Design the arm that carries one motor of a racing quadcopter, stands on the ground and joins the frame's two plates; 6,000 a year, one design for all four corners. Measured from the ground and from the midpoint of two M2.5 root screws 15 mm apart across the arm, the lower plate's top is at 9 mm, with two 2.6 mm locating holes 8 mm out and 12 mm apart, and a spacer with the same screws sits at 38 mm. The motor axis is 87 mm out, its 27.1 mm foot at 21 mm height with M3 threads on crossed 16 and 19 mm pitches, 45 degrees to the arm, and a shaft end that turns 1 mm below it; a 27 x 16 x 7.5 mm speed controller and its leads ride inside, a battery slides past 7.7 mm inboard of the root's midpoint, square to a line 28 degrees off the arm, on either hand, and landings push up 57 N under the motor.

The 57 N landing load decides the section, and 6,000 a year justifies a mould, so the arm is injection moulded in PA6-GF30. Two side walls carry the bending. At their weakest, 38 mm from the motor, they are 14.5 mm deep and about 1.8 mm thick at their thinnest, which gives 17 MPa. Ribs at 35.5 and 58.5 mm tie them together and leave a way for the motor leads underneath.

The mould opens up and down, with the parting line on the flank's crease and 1 degree of draft on the walls. Sloping rails hold the speed controller at 18 degrees in the first bay. The root is two bosses with a lead way between them. Each end has a 3.5 mm hole, 6 mm deep, for a 5 mm heat-set insert, and the last millimetre takes the melt. Flats on the bosses clear the battery. Pegs of 2.4 mm locate the root, and the walls run down under the motor as the foot.

The part in build123d (millimetres):

```python
"""Arm."""

import math
from functools import cache
from build123d import *

ARM_LENGTH, ARM_ANGLE = 87, 28
BOARD_TOP, ROOT_TOP, SEAT_TOP = 9, 38, 21
ROOT_SCREWS = 15
CLEAR_M3 = 3.4
SPACER_T = 2.5
PLATE_Z = ROOT_TOP + SPACER_T
SPACER_REACH = 5.6
DRAFT = math.tan(math.radians(1))
ROOT_R, ROOT_RIDGE, SEAT_RIDGE = 3.6, 17, 18.2
ROOT_FLAT, ROOT_TAPER = 3.1, 0.7  # a flat on each boss clears the battery by 1
PEG_AT = 8
PEG_PITCH = 12
PEG_D = 2.4
PEG_H = 1.4
ARM_TOP = [(SPACER_REACH, ROOT_TOP), (25, 31.5), (30, 31.5), (32, 32), (37, 32), (54, 25), (60, 25), (75, SEAT_TOP), (93.5, SEAT_TOP)]
ARM_KEEL = [(93, 12), (89, 1), (88, 0), (86, 0), (85, 0.7), (81, 6.5), (65, 8.5), (49, 12.5), (29, 13), (19, 13), (13, 12.5), (11.2, BOARD_TOP)]
ARM_CREASE = [(-0.5, ROOT_RIDGE, 10.2, 0.1, 0.1), (4, ROOT_RIDGE, 11.8, 0.9, 0.2), (25, 30, 11.3, 1, 0.3), (29, 30, 11.2, 0.2, 0.9), (49, 14, 11.3, 0.2, 1.1), (61, 10.5, 11.2, 0.2, 1), (79, SEAT_RIDGE, 11.7, 0.2, 0.9), (95, SEAT_RIDGE, 11.7, 0.2, 0.9)]
CREASE_BEVEL = 3.2
TROUGH, GATEWAY = 8.1, 3.8  # half widths of the trough, and of the way between the root's bosses
ARM_WALL, SILL_TOP, FLOOR_TOP, FLOOR_END = 2, 22, 15, 29
RIBS, RIB_T = (35.5, 58.5), 1.8
ARCH_TOP, ARCH_WIDTH = 22.5, 9
SEAT_R, SEAT_UNDER, SEAT_HOLE = 13.9, 18, 7.5
INSERT_HOLE = 3.5
INSERT_KNURL = 3.9
INSERT_DEPTH, INSERT_LEAD, BOSS_CORE = 6, 0.4, 2.9  # the last millimetre takes the melt
ESC_SIZE, ESC_AT, ESC_SLOPE = (27, 16, 7.5), (18.5, 26.5), 18
ESC_RAIL_T = 1.5
MOTOR_HOLES = [(r * math.cos(math.radians(a)), r * math.sin(math.radians(a))) for r, a in ((9.5, 45), (8, 135), (9.5, 225), (8, 315))]
DOWN = (Align.CENTER, Align.CENTER, Align.MAX)


def mirrored(half):
    """A closed outline from its +x half."""
    return [*half, *((-x, y) for x, y in reversed(half))]


def placed(places):
    """Locations from (x, y, angle)."""
    return [Location((x, y), angle) for x, y, angle in places]


def turned(profile):
    """A body of revolution about z from (radius, z) corners."""
    with BuildPart(mode=Mode.PRIVATE) as body:
        with BuildSketch(Plane.XZ):
            Polygon(*profile, align=None)
        revolve(axis=Axis.Z)
    return body.part


def across(profile, reach=40):
    """A side view of (x, z) corners, drawn out to both sides."""
    with BuildPart(mode=Mode.PRIVATE) as body:
        with BuildSketch(Plane.XZ):
            Polygon(*profile, align=None)
        extrude(amount=reach, both=True)
    return body.part


def crease_section(x, z, half, below, above):
    low, high = z - CREASE_BEVEL, z + CREASE_BEVEL
    flank = [(half - below - DRAFT * (low + 1), -1), (half - below, low), (half, z), (half - above, high), (half - above - DRAFT * (40 - high), 40)]
    return Wire.make_polygon([(x, y, h) for y, h in mirrored(flank)])


def trough(profile, half, z, way):
    """A room in the arm, half wide at height z, that widens by the draft upward (way 1) or downward (-1)."""
    with BuildPart(mode=Mode.PRIVATE) as room:
        with BuildSketch(Plane.YZ):
            Polygon(*mirrored([(half + way * DRAFT * (h - z), h) for h in (-10, 50)]), align=None)
        extrude(amount=130, both=True)
        add(across(profile), mode=Mode.INTERSECT)
    return room.part


def esc_place():
    return Location((ESC_AT[0], 0, ESC_AT[1]), (0, ESC_SLOPE, 0))


@cache
def arm_upper_rooms():
    """The three bays, and the way for the leads between the bosses."""
    top, lean, rib = 41, 0.4, RIB_T / 2
    floor, sill = BOARD_TOP + ARM_WALL, ARM_WALL - ROOT_R
    seat_edge = ARM_LENGTH - SEAT_R + 0.6
    first = [(ROOT_R - 0.2, top), (ROOT_R + lean, floor), (10, floor), (12, FLOOR_TOP), (RIBS[0] - rib - lean, FLOOR_TOP), (RIBS[0] - rib + 0.1, top)]
    second = [(RIBS[0] + rib - 0.1, top), (RIBS[0] + rib + lean, SEAT_UNDER), (RIBS[1] - rib - 0.1, SEAT_UNDER), (RIBS[1] - rib + lean, top)]
    third = [(RIBS[1] + rib - lean, top), (RIBS[1] + rib + 0.1, SEAT_UNDER), (seat_edge, SEAT_UNDER), (seat_edge + 1, top)]
    way = [(-6, top), (-6, SILL_TOP), (sill, SILL_TOP), (sill + 0.2, floor), (6, floor), (6, top)]
    with BuildPart(mode=Mode.PRIVATE) as rooms:
        for bay in (first, second, third):
            add(trough(bay, TROUGH, SEAT_UNDER, 1))
        add(trough(way, GATEWAY, SEAT_UNDER, 1))
        add(esc_rails(), mode=Mode.SUBTRACT)
    return rooms.part


def esc_rails():
    """Two sloping ribs on the floor, on which the speed controller lies."""
    ends = [esc_place() * Pos(x, 0, -ESC_SIZE[2] / 2) for x in (-17, 10)]
    (x0, _, z0), (x1, _, z1) = (tuple(end.position) for end in ends)
    rail = trough([(x0, BOARD_TOP), (x0, z0), (x1, z1), (x1 + 1, BOARD_TOP)], ESC_RAIL_T / 2, z1, -1)
    return [Pos(0, s * (GATEWAY + ESC_RAIL_T), 0) * rail for s in (1, -1)]


@cache
def arm_lower_rooms():
    """The open underside from the first bay to the feet, the arch in the first rib, and room for the motor's screws."""
    with BuildPart(mode=Mode.PRIVATE) as rooms:
        add(trough([(FLOOR_END - 1.5, -1), (FLOOR_END, SEAT_UNDER), (110, SEAT_UNDER), (110, -1)], TROUGH, SEAT_UNDER, -1))
        with BuildSketch(Plane.XY.offset(SEAT_UNDER - 1)):
            with Locations((RIBS[0], 0)):
                Rectangle(5, ARCH_WIDTH + 1)
        extrude(amount=ARCH_TOP - SEAT_UNDER + 1, taper=5)
        with Locations((ARM_LENGTH, 0, SEAT_UNDER)), Locations(MOTOR_HOLES):
            Cone(3.45, 3.15, SEAT_UNDER + 1, align=DOWN)
    return rooms.part


@cache
def arm_skin():
    with BuildPart(mode=Mode.PRIVATE) as skin:
        add(Solid.make_loft([crease_section(*row) for row in ARM_CREASE], ruled=True))
        add(across([(-2, BOARD_TOP), (-2, ROOT_TOP), *ARM_TOP, (ARM_TOP[-1][0] + 0.2, SEAT_RIDGE), *ARM_KEEL]), mode=Mode.INTERSECT)
        with BuildSketch(Plane.XY.offset(ROOT_RIDGE)) as root:
            SlotOverall(ROOT_SCREWS + 2 * ROOT_R, 2 * ROOT_R, rotation=90)
        extrude(root.sketch, amount=ROOT_TOP - ROOT_RIDGE, taper=ROOT_TAPER)
        extrude(root.sketch, amount=BOARD_TOP - ROOT_RIDGE, taper=ROOT_TAPER)
        flat = [(ROOT_FLAT - math.tan(math.radians(ROOT_TAPER)) * abs(z - ROOT_RIDGE), z) for z in (0, ROOT_RIDGE, PLATE_Z)]
        with Locations(placed([(0, s * ROOT_SCREWS / 2, 180 - s * ARM_ANGLE) for s in (1, -1)])):
            add(across([*flat, (2 * ROOT_R, PLATE_Z), (2 * ROOT_R, 0)], ROOT_R), mode=Mode.SUBTRACT)
        with Locations((PEG_AT, 0, BOARD_TOP)), GridLocations(0, PEG_PITCH, 1, 2):
            add(turned([(0, 0), (PEG_D / 2, 0), (PEG_D / 2 - 0.02, 0.4 - PEG_H), (PEG_D / 2 - 0.4, -PEG_H), (0, -PEG_H)]))
        with Locations((ARM_LENGTH, 0)):
            add(turned([(0, SEAT_RIDGE - 1.5), (SEAT_R - 1.2, SEAT_RIDGE - 1.5), (SEAT_R, SEAT_RIDGE), (SEAT_R - 0.1, SEAT_TOP), (0, SEAT_TOP)]))
    return skin.part


def boss_bore():
    """Seats for a heat-set insert at each end of a root's boss, each with a lead-in, and the cored way between them."""
    seat, mouth, core = INSERT_HOLE / 2, INSERT_KNURL / 2, BOSS_CORE / 2
    end = [(0, 0), (mouth, 0), (mouth, INSERT_LEAD - 0.2), (seat, INSERT_LEAD), (seat, INSERT_DEPTH), (core + 0.15, INSERT_DEPTH)]
    return turned([*((r, BOARD_TOP + h) for r, h in end), (core, (BOARD_TOP + ROOT_TOP) / 2), *((r, ROOT_TOP - h) for r, h in reversed(end))])


@cache
def make_arm():
    with BuildPart() as arm:
        add(arm_skin())
        add(arm_upper_rooms(), mode=Mode.SUBTRACT)
        add(arm_lower_rooms(), mode=Mode.SUBTRACT)
        with GridLocations(0, ROOT_SCREWS, 1, 2):
            add(boss_bore(), mode=Mode.SUBTRACT)
        with Locations((ARM_LENGTH, 0, SEAT_TOP)):
            Cone(SEAT_HOLE / 2 - 0.1, SEAT_HOLE / 2, 5, align=DOWN, mode=Mode.SUBTRACT)
            with Locations(MOTOR_HOLES):
                Cone(CLEAR_M3 / 2, CLEAR_M3 / 2 + 0.08, 4, align=DOWN, mode=Mode.SUBTRACT)
    return arm.part


result = make_arm()
```
